This closes a robot vacuum's top (datum: floor under centre, x right, y forward, mm): it stands on posts at (±16, 158), (±114, 79.5), (±146, -58), z 62, and (±95, -135), z 47, stops the bumper's lip (radius 167.5, z 74), and carries a 325 lid at z 77 on magnets at (±70, 125), (±122, -62). A 270 wide tank slides forward to y -81.6, floor at z 60, latch at y -169, outlet in a 9 mm socket at x -118, z 66.5; a 202.4 x 47.5 bin, hinged left, drops in at y -54.75. Below hang a lidar base from (19, 22), (19, -6), (-63, 32), z 62, and a key board from (-81, 7.5), (-81, 40.5), z 66.9. The lidar's 68 mm square turret (-22, 8; turned -11°; 50 N at z 94) and a 48 x 21 button (-101, 24.5; 77°) pass through. Two receivers at x ±4.5 on the main board below (top z 63.6) look forward through the bumper's 60 wide window, and the bumper's switch paddles reach in between x 87 and 115 on both sides; 100,000 a year.

One moulding in PC-ABS holds all these places to each other, and at this volume it pays for its mould. The deck is 2.5 mm thick with its top at z 77. Pockets 3 mm deep set the magnets flush with it.

Behind, the deck steps down into a tray with a 2 mm floor. A rail 2 mm wide and 2.2 mm high keeps the tank straight, two lugs hold its front corners down, and a slot 14 mm wide catches the latch. The lugs' undersides are formed through windows in the tray, so only the socket's hole needs a side pin. A fork behind that hole backs the socket when the tank is pushed in.

The bin's mouth has 0.6 mm of play and a bulge at the left for the hinge, so the bin fits one way only.

The turret's push is 50 x 32 = 1,600 N mm at the lidar's bosses. Over their 28 mm spread that is 57 N on a screw, which a 6 mm boss takes easily.

CAD program (FreeCAD, mm):

```python
"""Top frame."""

import math
import FreeCAD as App
import Part
from FreeCAD import Vector

DRAFT = 0.5
SHUT_OFF = 3.5  # lean of the faces on which cavity and core meet
WALL, THIN, RIB = 2, 1.8, 1.4
BLEND = WALL / 2
PLAY = 0.3
BOSS = 6
PILOT = 2.3
SMALL_BOSS = 5
SMALL_PILOT = 1.8
FAR = 200  # beyond the body
SHELL_END = -3
PLATE_R = 162.5
PLATE_Z = 77
LIP_R = 167.5
LIP_Z = 74
STRIP_INNER = 165
BUMPER_TRAVEL = 4
BUMPER_FLOAT = 3
PADDLE_AT = (96.6, 122.5)
PADDLE_W = 13
PADDLE_WAY = (87, 115)
EYE_W = 60
ISLAND_AT = (-101, 24.5)
ISLAND_TURN = 77
ISLAND_L = 48
ISLAND_W = 21
TURRET_AT = (-22, 8)
TURRET_TURN = -11
TURRET_W = 66
TURRET_FOOT_W = 68
TURRET_SIDE_R = 66
TURRET_CORNER_R = 19
NOSE_R = 169.5
NOSE_SHIFT = -5.5
FRONT_WALL_Y = -14
DECK_RIBS = [(0, 150, 54, 54), (0, 124.5, 100, 100), (50, 50, 54, 151)]
DECK_R, DECK_Z, LEDGE_Z, LEDGE_TOP, LEDGE_R, SKIRT_Z = 161, 74.5, 71.5, 73.5, 172.2, 68
TRAY_R, TRAY_SHIFT = 171.2, -1.5  # rim of the tank's tray, at the ledge
FRAME_SCREWS = [(16, 158, 62), (114, 79.5, 62), (146, -58, 62), (95, -135, 47)]
LID_MAGNETS = [(70, 125), (122, -62)]
MAGNET_D = 6
MAGNET_H = 3
GLUE = 0.1
TANK_HALF = 135
TANK_Z = 60
TANK_FRONT = -81.6
RAIL_W, RAIL_H, RAIL_END = 2, 2.2, -150
TOE_Y = -169
GUIDE_X = 131
GUIDE_Y = -87
OUTLET_X = -118
OUTLET_Z = 66.5
SOCKET_D = 9
SOCKET_Y, SOCKET_COLLAR = TANK_FRONT + 0.4, 3.5
BIN_HALF = 101.2
BIN_Y = (-78.5, -31)
BIN_CORNER = 4
BIN_BAY_TOP = 58
HINGE_X = -104.3
HINGE_Y = -57
HINGE_HALF = 13
LIDAR_Z = 60
LIDAR_LUGS = [(41, 14), (41, -14), (-41, 24)]
BOARD_T = 1.6
BOARD_Z = 62
SEPTUM_Y = (142, 162)
KEY_BOARD_Z = 65.3
KEY_SCREWS = [(-81, 7.5), (-81, 40.5)]

UP = Vector(0, 0, 1)
SIDES = (-1, 1)


def both(points):
    """The points on the left and on the right."""
    return [(side * x, *rest) for x, *rest in points for side in SIDES]


def polar(radius, angle):
    return radius * math.cos(math.radians(angle)), radius * math.sin(math.radians(angle))


TURRET = App.Placement(Vector(*TURRET_AT, 0), App.Rotation(UP, TURRET_TURN))
ISLAND = App.Placement(Vector(*ISLAND_AT, 0), App.Rotation(UP, ISLAND_TURN))


def lean(start, end, draft=DRAFT):
    """How far a drafted side leans in from one height to another."""
    return abs(end - start) * math.tan(math.radians(draft))


def joined(arcs):
    """A closed wire of arcs with straight lines between them."""
    edges = []
    for arc, following in zip(arcs, arcs[1:] + arcs[:1]):
        line = Part.makeLine(arc.valueAt(arc.LastParameter), following.valueAt(following.FirstParameter))
        edges += [arc, line]
    return Part.Wire(edges)


def plate(x0, x1, y0, y1, start, end):
    """A block with upright sides."""
    corner = Vector(min(x0, x1), min(y0, y1), min(start, end))
    return Part.makeBox(abs(x1 - x0), abs(y1 - y0), abs(end - start), corner)


def rect(x0, x1, y0, y1, start, end, radius=0, draft=DRAFT):
    """A block from one height to another; its sides lean in by the draft as it goes."""
    x0, x1 = sorted((x0, x1))
    wires = []
    for z, inset in ((start, 0), (end, lean(start, end, draft))):
        left, right, front, back = x0 + inset, x1 - inset, y0 + inset, y1 - inset
        if radius:
            r = radius - inset
            wires.append(joined([
                Part.makeCircle(r, Vector(right - r, back - r, z), UP, 0, 90),
                Part.makeCircle(r, Vector(left + r, back - r, z), UP, 90, 180),
                Part.makeCircle(r, Vector(left + r, front + r, z), UP, 180, 270),
                Part.makeCircle(r, Vector(right - r, front + r, z), UP, 270, 360),
            ]))
        else:
            wires.append(Part.makePolygon([
                Vector(right, back, z), Vector(left, back, z), Vector(left, front, z),
                Vector(right, front, z), Vector(right, back, z),
            ]))
    return Part.makeLoft(wires, True, True)


def post(radius, start, end, x=0, y=0, draft=DRAFT):
    """A round block from one height to another; its side leans in by the draft as it goes."""
    tip = radius - lean(start, end, draft)
    low, high = (radius, tip) if end > start else (tip, radius)
    return Part.makeCone(low, high, abs(end - start), Vector(x, y, min(start, end)))


def bar(start, end, width, z):
    """Outline of a round-ended bar from centre to centre."""
    angle = math.degrees(math.atan2(end[1] - start[1], end[0] - start[0]))
    return joined([
        Part.makeCircle(width / 2, Vector(*end, z), UP, angle - 90, angle + 90),
        Part.makeCircle(width / 2, Vector(*start, z), UP, angle + 90, angle + 270),
    ])


def squircle(width, z):
    """The turret's plan: a square with bowed sides and round corners."""
    inset = (TURRET_W - width) / 2
    shift = TURRET_SIDE_R - TURRET_W / 2
    corner = (math.sqrt(2 * (TURRET_SIDE_R - TURRET_CORNER_R) ** 2 - shift ** 2) - shift) / 2
    half = math.degrees(math.atan2(corner, corner + shift))
    edges = []
    for turn in range(0, 360, 90):
        side_centre = Vector(*polar(shift, turn + 180), z)
        corner_centre = Vector(*polar(corner * math.sqrt(2), turn + 45), z)
        edges.append(Part.makeCircle(TURRET_SIDE_R - inset, side_centre, UP, turn - half, turn + half))
        edges.append(Part.makeCircle(TURRET_CORNER_R - inset, corner_centre, UP, turn + half, turn + 90 - half))
    return Part.Wire(edges)


def crowned(block, z):
    """Rounds the edges of the block's far face."""
    return block.makeFillet(BLEND, [e for e in block.Edges if abs(e.CenterOfMass.z - z) < 0.01])


def bosses(body, points, start, end, small=False):
    """Screw bosses, cored down to the wall that they stand on."""
    boss, pilot = (SMALL_BOSS, SMALL_PILOT) if small else (BOSS, PILOT)
    body = body.fuse([post(boss / 2, start, end, x, y) for x, y in points]).removeSplitter()
    return body.cut([post(pilot / 2, end, start, x, y) for x, y in points])


def bin_mouth(grow, start, end):
    """The lid's hinge passes at the left end only, so the bin goes in one way round."""
    bay = rect(-BIN_HALF - grow, BIN_HALF + grow, BIN_Y[0] - grow, BIN_Y[1] + grow, start, end, BIN_CORNER + grow)
    hinge = rect(HINGE_X - 4.2 - grow, 0, HINGE_Y - HINGE_HALF - grow, HINGE_Y + HINGE_HALF + grow, start, end, 0.5 + grow)
    return bay.fuse(hinge).removeSplitter()


def bin_bay():
    """Block around the bin, blended into the roof it hangs from."""
    roof = Part.makeCylinder(DECK_R - 10, WALL, Vector(0, 0, DECK_Z))
    bay = roof.fuse(bin_mouth(WALL + PLAY, DECK_Z, BIN_BAY_TOP + PLAY)).removeSplitter()
    roots = [e for e in bay.Edges if abs(e.CenterOfMass.z - DECK_Z) < 0.01 and e.Length < 2 * DECK_R]
    return bay.makeFillet(BLEND, roots)


def tray_plan(grow, start, end):
    return rect(-TANK_HALF - 2 * PLAY - grow, TANK_HALF + 2 * PLAY + grow, -FAR, TANK_FRONT + 2 * PLAY + grow, start, end)


def guide_windows():
    """The core forms the guides' undersides through these; they widen toward the tray's floor."""
    inside = tray_plan(0.2, TANK_Z - WALL, DECK_Z)
    return [
        rect(side * (GUIDE_X + PLAY), side * (TANK_HALF + 1), GUIDE_Y + 1, TANK_FRONT + 1, DECK_Z, TANK_Z - WALL, draft=-SHUT_OFF).common(inside)
        for side in SIDES
    ]


# The tray's open side leans in from the ledge.
tray = tray_plan(THIN, LEDGE_Z, TANK_Z - WALL).common(post(TRAY_R, LEDGE_Z, TANK_Z - WALL, 0, TRAY_SHIFT, SHUT_OFF))

# The nose stands back from the bumper by more than its travel.
ledge_h = LEDGE_TOP - LEDGE_Z
nose = Part.makeCylinder(NOSE_R, ledge_h, Vector(0, NOSE_SHIFT, LEDGE_Z)).common(plate(-FAR, FAR, SHELL_END, FAR, LEDGE_Z, LEDGE_TOP))
rear = Part.makeCylinder(LEDGE_R, ledge_h, Vector(0, 0, LEDGE_Z)).common(plate(-FAR, FAR, -FAR, SHELL_END, LEDGE_Z, LEDGE_TOP))

# the seams of the round walls lie at the rear, where the tray opens
deck = post(DECK_R, LEDGE_TOP, PLATE_Z).rotated(Vector(0, 0, 0), UP, -90)
hollow = crowned(post(DECK_R - WALL, LEDGE_Z, DECK_Z), DECK_Z).rotated(Vector(0, 0, 0), UP, -90)
frame = nose.fuse([rear, deck]).removeSplitter().cut(hollow)

skirt = post(NOSE_R, LEDGE_Z, SKIRT_Z, 0, NOSE_SHIFT).cut(post(NOSE_R - WALL, LEDGE_Z, SKIRT_Z, 0, NOSE_SHIFT, -DRAFT))
skirt = skirt.rotated(Vector(0, NOSE_SHIFT, 0), UP, -90)
walls = [skirt.common(rect(side * EYE_W / 2, side * FAR, FRONT_WALL_Y, FAR, LEDGE_Z, SKIRT_Z)) for side in SIDES]
for x0, x1, y0, y1 in DECK_RIBS:
    for side in SIDES:
        walls.append(plate(side * (x0 - RIB / 2), side * (x1 + RIB / 2), y0 - RIB / 2, y1 + RIB / 2, DECK_Z, LEDGE_Z + 0.5))
frame = frame.fuse(walls).removeSplitter()

plate_room = Part.makeCylinder(PLATE_R, LEDGE_TOP - SKIRT_Z, Vector(0, 0, SKIRT_Z))
frame = frame.cut([
    plate(side * PADDLE_WAY[0], side * PADDLE_WAY[1], PADDLE_AT[1] - PADDLE_W, FAR, SKIRT_Z, LEDGE_TOP).cut(plate_room)
    for side in SIDES
])

# the bumper's lip bottoms on five ribs
buffer = Part.makeCylinder(LIP_R - BUMPER_FLOAT, LIP_Z + WALL - LEDGE_TOP, Vector(0, BUMPER_FLOAT - BUMPER_TRAVEL, LEDGE_TOP))
stops = [
    plate(DECK_R - 1, FAR, -WALL / 2, WALL / 2, LEDGE_TOP, LIP_Z + WALL).rotated(Vector(0, 0, 0), UP, angle).common(buffer)
    for angle in range(30, 180, 30)
]
frame = frame.fuse(stops).removeSplitter()
septum = rect(-RIB / 2 - 0.1, RIB / 2 + 0.1, *SEPTUM_Y, LEDGE_Z, BOARD_Z + BOARD_T + 0.5)  # parts the view of the two receivers
septum_top = plate(-RIB / 2 - 0.1, RIB / 2 + 0.1, SEPTUM_Y[0], DECK_R - 1, LEDGE_Z, DECK_Z)
frame = frame.fuse([septum, septum_top]).removeSplitter()
frame = frame.fuse(bin_bay()).removeSplitter()

# tray of the water tank
frame = frame.fuse(tray).removeSplitter()
frame = frame.fuse(tray_plan(THIN, DECK_Z, LEDGE_Z).common(post(DECK_R - 0.5, DECK_Z, LEDGE_Z))).removeSplitter()
frame = frame.cut(crowned(tray_plan(0, PLATE_Z, TANK_Z), TANK_Z))
guides = [
    plate(side * (GUIDE_X + PLAY), side * (TANK_HALF + 1), GUIDE_Y + 1, TANK_FRONT + 1, DECK_Z, PLATE_Z)
    for side in SIDES
]
rail_ends = (0, TANK_FRONT - RAIL_W), (0, RAIL_END + RAIL_W)
rail = Part.makeLoft([
    bar(*rail_ends, RAIL_W, TANK_Z),
    bar(*rail_ends, RAIL_W - 2 * lean(0, RAIL_H), TANK_Z + RAIL_H),
], True, True)  # keeps the tank straight
frame = frame.fuse(guides + [rail]).removeSplitter()
frame = frame.cut(guide_windows())
frame = frame.cut(plate(-7, 7, TOE_Y - 0.8, TOE_Y + 6, TANK_Z - WALL, TANK_Z))  # catch of the latch
frame = frame.cut(Part.makeCylinder((SOCKET_D - 0.2) / 2, 4, Vector(OUTLET_X, TANK_FRONT, OUTLET_Z), Vector(0, 1, 0)))
fork = SOCKET_Y + SOCKET_COLLAR + 0.1  # backs the socket's collar when the tank is pushed in
frame = frame.fuse(rect(OUTLET_X - 7, OUTLET_X + 7, fork, fork + WALL, DECK_Z, OUTLET_Z - 3)).removeSplitter()
slot = Part.Face(bar((OUTLET_X, TANK_Z), (OUTLET_X, OUTLET_Z), SOCKET_D + PLAY, -fork - 3)).extrude(Vector(0, 0, 3.5))
frame = frame.cut(slot.rotated(Vector(0, 0, 0), Vector(1, 0, 0), 90))

# mouth of the bin bay
frame = frame.cut(bin_mouth(2 * PLAY, PLATE_Z, TANK_Z - WALL))
through = Vector(0, 0, PLATE_Z - DECK_Z)
turret = Part.Face(squircle(TURRET_FOOT_W + 2 * PLAY, DECK_Z)).extrude(through)
island = Part.Face(bar(((ISLAND_W - ISLAND_L) / 2, 0), ((ISLAND_L - ISLAND_W) / 2, 0), ISLAND_W + 2 * PLAY, DECK_Z)).extrude(through)
frame = frame.cut([turret.transformed(TURRET.toMatrix()), island.transformed(ISLAND.toMatrix())])

for x, y, foot in FRAME_SCREWS:
    frame = bosses(frame, both([(x, y)]), DECK_Z if y > TANK_FRONT else TANK_Z - WALL, foot)
frame = bosses(frame, [(TURRET_AT[0] + x, TURRET_AT[1] + y) for x, y in LIDAR_LUGS], DECK_Z, LIDAR_Z + WALL)
frame = bosses(frame, KEY_SCREWS, DECK_Z, KEY_BOARD_Z + BOARD_T, small=True)
seat_z = PLATE_Z - MAGNET_H - RIB
frame = frame.fuse([
    Part.makeCylinder((MAGNET_D + 3) / 2, DECK_Z - seat_z, Vector(x, y, seat_z)) for x, y in both(LID_MAGNETS)
]).removeSplitter()
frame = frame.cut([
    Part.makeCylinder((MAGNET_D + GLUE) / 2, MAGNET_H, Vector(x, y, PLATE_Z - MAGNET_H)) for x, y in both(LID_MAGNETS)
])

result = frame.removeSplitter()
Part.show(result)
```
